In a robot's head each shoulder motor passes out of a welded housing into a removable cover. This plate ends the housing. Datum: the motor's axis; x outward, y up.
- Two folded 4.76 mm walls meet its inner face. Their outside runs through (−95, 200), (−95, −72.5), (52.9, −106.6), (94.3, 72.7) and (94.3, 200), with 11 mm bends. The head plate lies on the upper edge at y = 200.
- Motor and cover lean 13° outward from upright. The drive goes in through the plate: a reducer 118 mm in diameter, then a motor 100 square. The motor's cable, with its 22 mm plug, comes back through above the motor.
- The cover, 145 × 178, butts on the plate. Four M6 tie rods at (±65, ±81.5) in the leaning frame hold it, with 3 kN each.
- The motor's weight is carried elsewhere.
- 72 a year.

The plate closes the housing's end, lets the motor through and anchors the cover. It is laser-cut from 6.35 mm stainless to the walls' outside, so the weld runs along a flush edge.

The opening leans 13° with the motor and is 124 × 160 mm. That leaves 3 mm beside the reducer and 30 mm above the motor for the plug. Square corners would leave 0.4 mm of metal beside the tie rods' threads at (±65, ±81.5). With a 50 mm radius there are 21 mm of metal between each thread and the opening, and the motor's corners still pass.

The four M6 threads are cut straight into the plate, so no nut is needed inside a housing that can't be reached. At 6.35 mm they are one diameter long: 3 kN over π × 5 × 6.35 mm² is 30 MPa in shear. The threads' centres lie 10.5 mm inside the nearest edges, clear of the welds.

CAD program (FreeCAD, mm):

```python
"""Housing back."""

import math
import FreeCAD as App
import Part
from FreeCAD import Vector

PLATE = 4.76
FLAT = 6.35
HEAD_Z = 200
ROLL = 13  # the drive covers lean outward
COVER_W = 145
COVER_H = 178
HOUSING_IN, HOUSING_MARGIN, HOUSING_BEND = 95, 3, 6.35
TIE_ROD = (65, 81.5)
UP = Vector(0, 0, 1)


def corners(x, y):
    return [(-x, -y), (x, -y), (x, y), (-x, y)]


def turned(point, degrees):
    c, s = math.cos(math.radians(degrees)), math.sin(math.radians(degrees))
    return (point[0] * c - point[1] * s, point[0] * s + point[1] * c)


def holes(points, d, depth, z=0):
    return [Part.makeCylinder(d / 2, depth, Vector(x, y, z), UP) for x, y in points]


def outline(points, rounded, radius, thickness):
    """A polygonal plate with some corners rounded, given by their numbers."""
    vertices = [Vector(x, y, 0) for x, y in points]
    plate = Part.Face(Part.makePolygon(vertices + vertices[:1])).extrude(UP * thickness)
    middles = [vertices[k] + UP * (thickness / 2) for k in rounded]
    edges = [e for e in plate.Edges if any(e.CenterOfMass.distanceToPoint(m) < 0.01 for m in middles)]
    return plate.makeFillet(radius, edges)


def housing_points():
    """Round a drive housing, seen along the shoulder's axis: top inside, foot inside, foot outside, knee, top outside."""
    x, y = COVER_W / 2 + HOUSING_MARGIN, COVER_H / 2 + HOUSING_MARGIN
    foot, knee = turned((x, -y), -ROLL), turned((x, y), -ROLL)
    heel = (-HOUSING_IN, foot[1] + (foot[0] + HOUSING_IN) * math.tan(math.radians(ROLL)))
    return [(-HOUSING_IN, HEAD_Z), heel, foot, knee, (knee[0], HEAD_Z)]


back = outline(housing_points(), (1, 2, 3), HOUSING_BEND + PLATE, FLAT)
window = outline([turned(p, -ROLL) for p in corners(124 / 2, 160 / 2)], range(4), 50, FLAT)  # the motor and its plug pass
back = back.cut([window] + holes([turned(p, -ROLL) for p in corners(*TIE_ROD)], 6, FLAT))

result = back
Part.show(result)
```
